Two short belts turn the wrist gears of our robot, and each needs a driving wheel. Two per robot make 2,000 a year.

Measure from the shoulder of the shaft, which is 10 mm across. Beyond it the shaft is 8 mm in diameter and 9.5 mm long, with a 2 × 2 × 8 mm key centred at 4.8 mm and an M3 thread in its end. The end screw has a 10 mm washer. The belt is HTD 5M, 9 mm wide, centred at 6.5 mm. It drives a wheel of 18 teeth at the same speed. That wheel already guides the belt's outer edge, and the belt must slide on sideways after both wheels are fixed.

Fixed screw heads lie outside a 36 mm circle, up to 2.5 mm beyond the shoulder. A cover closes the space at 14.8 mm. Peak torque is 0.64 N m, at up to 4,480 rpm. The space is dry.

Equal speed fixes 18 teeth, so the wheel is 27.5 mm across the teeth. Belt pull is only 0.64 / 0.0143 = 45 N, and aluminium 6061-T6 is strong enough and light to spin up.

There is one flange, on the inner side. The other wheel guards the outer edge, so between them the belt cannot wander, yet it still slides on from outside. The flange is 33 mm across, which clears the screw heads, and 1.8 mm thick. It leaves the belt 0.2 mm of play.

The bore fits the shaft for 10 mm, half a millimetre longer than the shaft, so the end screw clamps the wheel against the shoulder and not the shaft's own end. An 11 mm counterbore sinks the washer. The whole wheel is 12.5 mm long and stays under the cover.

It is turned, then the 18 grooves are milled and the keyway is broached. The key presses on the hub with 160 N over about 5 mm², some 33 MPa.

The part in CadQuery (millimetres):

```python
"""Driving pulley. Z runs outward along the shaft, whose shoulder lies at z = 51.5 (PULLEY_BACK)."""

import math
import cadquery as cq

KEY_HIGH = {2: 0.8, 3: 1.2, 5: 2, 6: 2.5}  # DIN 6885: how far a key of that width stands out of its shaft
KEY_ROOM = 0.3
KEY_WIDE = 2
PULLEY_BACK = 51.5
PULLEY_FLOOR = 61.5
PULLEY_TEETH = 18
PULLEY_D, GROOVE_R, GROOVE_DEEP, GROOVE_FLARE, GROOVE_TIP = 27.5, 1.6, 2.2, 6, 0.5  # ISO 13050 H5M
FLANGE_D, BORE, RECESS_D = 33, 8, 11
start, end = 53.3, 64  # the toothed length
edge = 0.2


def polar(radius, angle):
    return radius * math.cos(math.radians(angle)), radius * math.sin(math.radians(angle))


def keyway_top(bore, key):
    return bore / 2 + KEY_HIGH[key] + KEY_ROOM


def keyway(bore, key, start, end):
    """A DIN 6885 keyway along a hub's bore, on +x."""
    return (
        cq.Workplane("XY", origin=(0, 0, start))
        .box(keyway_top(bore, key), key, end - start, centered=(False, True, False))
    )


def groove_flank():
    """One side of a pulley's groove on +x: where its floor ends, where the tip's rounding begins, its middle, and where that meets the rim."""
    along, across = cq.Vector(*polar(1, GROOVE_FLARE)), cq.Vector(*polar(1, GROOVE_FLARE + 90))
    reach = PULLEY_D / 2 - GROOVE_TIP
    low = cq.Vector(PULLEY_D / 2 - GROOVE_DEEP + GROOVE_R, 0) + across * GROOVE_R
    high = low + along * (math.sqrt(reach ** 2 - (low.dot(across) + GROOVE_TIP) ** 2) - low.dot(along))
    centre = high + across * GROOVE_TIP
    outward = centre.normalized()
    middle = centre + (outward - across).normalized() * GROOVE_TIP
    return [(p.x, p.y) for p in (low, high, middle, outward * (PULLEY_D / 2))]


# Half section (radius, station), with every free edge chamfered
outside = [
    (FLANGE_D / 2 - edge, PULLEY_BACK),
    (FLANGE_D / 2, PULLEY_BACK + edge),
    (FLANGE_D / 2, start - edge),
    (FLANGE_D / 2 - edge, start),
    (PULLEY_D / 2, start),
    (PULLEY_D / 2, end - edge),
    (PULLEY_D / 2 - edge, end),
]
inside = [
    (RECESS_D / 2 + edge, end),
    (RECESS_D / 2, end - edge),
    (RECESS_D / 2, PULLEY_FLOOR),
    (BORE / 2 + edge, PULLEY_FLOOR),
    (BORE / 2, PULLEY_FLOOR - edge),
    (BORE / 2, PULLEY_BACK + edge),
    (BORE / 2 + edge, PULLEY_BACK),
]
wheel = cq.Workplane("XZ").polyline(outside + inside).close().revolve(360, (0, 0), (0, 1))

low, high, middle, rim = groove_flank()
groove = (
    cq.Workplane("XY", origin=(0, 0, start))
    .moveTo(*low)
    .lineTo(*high)
    .threePointArc(middle, rim)
    .lineTo(rim[0] + 1, rim[1])
    .lineTo(rim[0] + 1, -rim[1])
    .lineTo(rim[0], -rim[1])
    .threePointArc((middle[0], -middle[1]), (high[0], -high[1]))
    .lineTo(low[0], -low[1])
    .threePointArc((PULLEY_D / 2 - GROOVE_DEEP, 0), low)
    .close()
    .extrude(end - start)
)
grooves = (
    cq.Workplane("XY")
    .polarArray(0, 0, 360, PULLEY_TEETH)
    .eachpoint(lambda loc: groove.val().moved(loc))
)

result = wheel.cut(grooves).cut(keyway(BORE, KEY_WIDE, PULLEY_BACK, PULLEY_FLOOR))
```
